M12 bolts pass right through thin-walled aluminium box tubes in an aircraft frame, at the leg brackets and the roof joints. Each tube measures 50 mm along the bolt and has walls of 3 or 5 mm. Something must carry the bolt's clamping force across the hollow, so that the walls do not cave in. Tightening gives 15 kN, more than twice the worst pull of 6.1 kN on a roof joint. Two more of the same part take no bolt: one lines the way of a thin lamp cable through a tube, and the other fills the same hole in that tube's twin. The part must stay in place when the bolt is out. With 24 in each aircraft, the shop needs 4,800 a year.

The part is a length of thick tube that passes through both walls and ends flush with their outer faces, so the bolt clamps on the sleeve and not on the hollow. That makes it 50 mm long.

The bore is 13 mm, which leaves an M12 bolt 0.5 mm all round and also passes the lamp cable. With a 3.5 mm wall the outside is 20 mm and the section 181 mm². The clamp then presses it with 15,000 / 181 = 83 MPa.

I choose 6061-T6 because the ends are welded into the frame tubes, which holds the sleeve when the bolt is out. The heat softens them to a yield of about 110 MPa, still above the 83 MPa. But the bolt's 18 mm head rests on only 122 mm² of the end, which makes 15,000 / 122 = 123 MPa, so it beds in a little. Each bolt is therefore tightened to 15 kN, eased and tightened again. One size serves all 24 places, so 4,800 a year come off one saw stop. The pieces are tumbled before welding, and the weld beads are dressed flush after it, so that bolt heads, brackets and roof joints seat flat.

CAD program (FreeCAD, mm):

```python
"""Crush sleeve."""

import FreeCAD as App
import Part
from FreeCAD import Vector

LEG_BEAM_W = 50
CRUSH_D, CRUSH_WALL = 20, 3.5  # sleeves where a bolt passes through a tube


def make_crush_sleeve():
    base = Vector(0, 0, -LEG_BEAM_W / 2)
    outer = Part.makeCylinder(CRUSH_D / 2, LEG_BEAM_W, base)
    bore = Part.makeCylinder(CRUSH_D / 2 - CRUSH_WALL, LEG_BEAM_W, base)
    return outer.cut(bore)


result = make_crush_sleeve()
Part.show(result)
```
